The camera of an underwater vehicle tilts 90° up and down behind a clear dome, and this bracket joins it to the servo. Datum: the dome's centre, which lies on the tilt axis; x runs along that axis.

The servo's horn has its face at x 17 and two M2 threads, 6 mm either side of the axis. The camera is a 38 mm square board, 1.6 mm thick, with holes on a 32 mm square for 2.2 × 6.5 tapping screws. It has solder joints on its back. Its lens must be centred on x 0 and stands 15 mm off the board, 16 mm across. The camera weighs 17 g.

The dome's inside radius is 42 mm. On the camera's side, the servo and its mount stay within 12.1 mm of the axis; they reach 11 mm above and below it. The servo holds 0.06 N m. It is dry inside, up to about 70 °C. We build 300 a year.

Two thin plates at right angles with small posts, 300 times a year, do not repay a mould. Nylon powder printing makes the shape in one piece, and PA12 stands the warmth.

The camera plate is 38 mm square and 2.5 mm thick, with its back 14 mm ahead of the axis. That clears the servo and its mount by 1.9 mm through the whole swing. Four posts, 2.5 mm high, keep the board's solder joints off the plate. The pilot holes run through post and plate, 5 mm in all, and the screws use 4.9.

The lens then ends 35.6 mm from the axis. Its rim sweeps a 36.5 mm radius, which leaves 5.5 mm to the dome.

A cheek, also 2.5 mm thick, lies on the horn with two 2.4 mm holes. It widens from 18 to 24 mm where it meets the plate. Camera and bracket weigh on the servo with only about 0.005 N m.

CAD program (build123d, mm):

```python
"""Camera bracket. The origin lies on the tilt axis at the brief's x 2; z runs along the brief's x, -x is ahead and y is up."""

from build123d import *

CLEAR = {2: 2.4, 2.5: 2.9, 3: 3.4, 4: 4.5, 5: 5.5}  # clearance holes
ARM_PILOT = 1.8
TRAY_T = 4
HORN_D = 18
HORN_TOP = 15
HORN_HOLES = 12
BRACKET_AT, BRACKET_T, BRACKET_POST = 14, 2.5, 2.5  # from the tilt axis
CAMERA = 38
CAMERA_HOLES = 32
BASE_DOWN = (Align.CENTER, Align.CENTER, Align.MAX)
QUARTERS = [(-1, -1), (1, -1), (-1, 1), (1, 1)]


def at(origin, z, x=None):
    """A place whose z axis points along z."""
    return Plane(origin=origin, z_dir=z, x_dir=x).location


def grid(size, x=0, y=0):
    return [(x + sx * size[0] / 2, y + sy * size[1] / 2) for sx, sy in QUARTERS]


HORN_SCREWS = [(0, s * HORN_HOLES / 2) for s in (1, -1)]


def on_camera(depth, u=0, v=0):
    """A place in front of the tilt axis, facing ahead, from the middle of the lens."""
    return at((-depth, v, u - TRAY_T / 2), (-1, 0, 0), (0, 0, 1))


CAMERA_AT = BRACKET_AT + BRACKET_T + BRACKET_POST

with BuildPart() as bracket:
    with BuildSketch(Plane(on_camera(BRACKET_AT))):
        RectangleRounded(CAMERA, CAMERA, 2)
    extrude(amount=BRACKET_T)
    with BuildSketch(Plane.XY.offset(HORN_TOP)):  # the cheek on the servo's horn
        Circle(HORN_D / 2)
        Polygon((0, HORN_D / 2), (-BRACKET_AT - 1, 12), (-BRACKET_AT - 1, -12), (0, -HORN_D / 2), align=None)
        with Locations(*HORN_SCREWS):
            Circle(CLEAR[2] / 2, mode=Mode.SUBTRACT)
    extrude(amount=BRACKET_T)
    with Locations(*[on_camera(CAMERA_AT, u, v) for u, v in grid((CAMERA_HOLES, CAMERA_HOLES))]):
        Cylinder(2.6, BRACKET_POST, align=BASE_DOWN)
        Hole(ARM_PILOT / 2, BRACKET_POST + BRACKET_T)

result = bracket.part
```
